This is the rear half of a humanoid's chest, a light housing for its electronics. Datum: the chest's centre on the split plane, seen from the front, x right and y up.

A metal frame goes round the mouth, inside size 280.5 x 385.5 mm with 22 mm corners; the lid's frame closes against it on the split plane. The outer rear face rests on two ribs 80 mm behind that plane. M5 screws enter them at x ±55, y -7 and 153. Inside, against the rear wall, lies a flat tray of 250 x 352 mm. Leads pass through 25 mm holes at (0, 73) and (82, -152), and 14 mm holes at (-32, -34), (32, -28), (-62, -158) and (32, 74). The open lid pulls on the frame with 3 N m. Indoors, handled by children; one a year.

For one large, shallow box, vacuum forming ABS over a simple form costs far less than a mould, and the skin is tough and needs no paint. A 4.5 mm sheet is drawn down to a wall of about 2.75 mm.

The shell's outside is 280 x 385 mm at the mouth, with 3° of draft so that it releases, 22 mm corners, and a 10 mm radius round the rear edge so the sheet doesn't thin sharply there. The form lies inside the shell, so it is smaller by the wall: 274.5 x 379.5 mm at the mouth and 77.25 mm deep from the split plane, with 19.25 mm corners and a 7.25 mm rear radius, all enlarged by the ABS's shrinkage. After draft and radius the floor is still flat over about 252 x 357 mm, so the tray lies flat.

The trimmed edge stops 0.5 mm short of the split plane. The metal frames then meet first, and an uneven trim can't hold the lid open. All ten openings are drilled in the rear wall. The screws clamp that wall between tray and ribs, so the tray's load goes straight into the ribs.

The model, in build123d:

```python
"""Chest back. The origin is the brief's datum, but z runs rearward and x to the left as seen from the front, so the openings' x is reversed."""

from functools import cache
from math import radians, tan
from build123d import *

SPINE_PORTS = ((850, 20), (1103, 16), (1126, 14))  # height and diameter
RIB_Z = (770, 930)
RIB_SCREW = 55
CHEST_W = 280
CHEST_H = 385
CHEST_R = 22
CHEST_Z = 777
BACK_DEPTH, SHELL_WALL, SHELL_DRAFT, SHELL_EDGE, SHELL_GAP = 80, 2.75, 3, 10, 0.5
CHEST_PORTS = [(0, SPINE_PORTS[0][0] - CHEST_Z, 25), (-32, -34, 14), (32, -28, 14), (82, -152, 25), (-62, -158, 14), (32, 74, 14)]
CLEAR = {2: 2.4, 2.5: 2.9, 3: 3.4, 4: 4.5, 5: 5.5, 6: 6.6, 8: 9}
Z = Vector(0, 0, 1)
BASE = (Align.CENTER, Align.CENTER, Align.MIN)
CUT = Mode.SUBTRACT


def stand(at, up=Z, x=None):
    """A place at a point, with its z along up."""
    return Plane(origin=at, z_dir=up, x_dir=x).location


def span(size, middle=0):
    return middle - size / 2, middle + size / 2


def boss(at, along, d, length, mode=Mode.ADD):
    """A cylinder that starts at a point."""
    with Locations(stand(at, along)):
        Cylinder(d / 2, length, align=BASE, mode=mode)


def shell_body(depth, inset, below=0):
    """The drafted, round-edged form of a chest shell, inset from its outside."""
    grow = below * tan(radians(SHELL_DRAFT)) - inset
    with BuildPart() as form:
        with BuildSketch(Plane.XY.offset(-below)):
            RectangleRounded(CHEST_W + 2 * grow, CHEST_H + 2 * grow, CHEST_R + grow)
        extrude(amount=below + depth - inset, taper=SHELL_DRAFT)
        fillet(form.edges().group_by(Axis.Z)[-1], SHELL_EDGE - inset)
    return form.part


CHEST_SCREWS = [(x, z - CHEST_Z) for z in RIB_Z for x in span(2 * RIB_SCREW)]
TRAY_OPENINGS = CHEST_PORTS + [(x, y, CLEAR[5]) for x, y in CHEST_SCREWS]
BACK_OPENINGS = [(-x, y, d) for x, y, d in TRAY_OPENINGS]


def pierce(openings, start, end):
    for x, y, d in openings:
        boss((x, y, start), Z, d, end - start, CUT)


@cache
def make_chest_back():
    with BuildPart() as part:
        add(shell_body(BACK_DEPTH, 0, -SHELL_GAP))
        add(shell_body(BACK_DEPTH, SHELL_WALL, 1), mode=CUT)
        pierce(BACK_OPENINGS, BACK_DEPTH - 5, BACK_DEPTH)
    return part.part


result = make_chest_back()
```
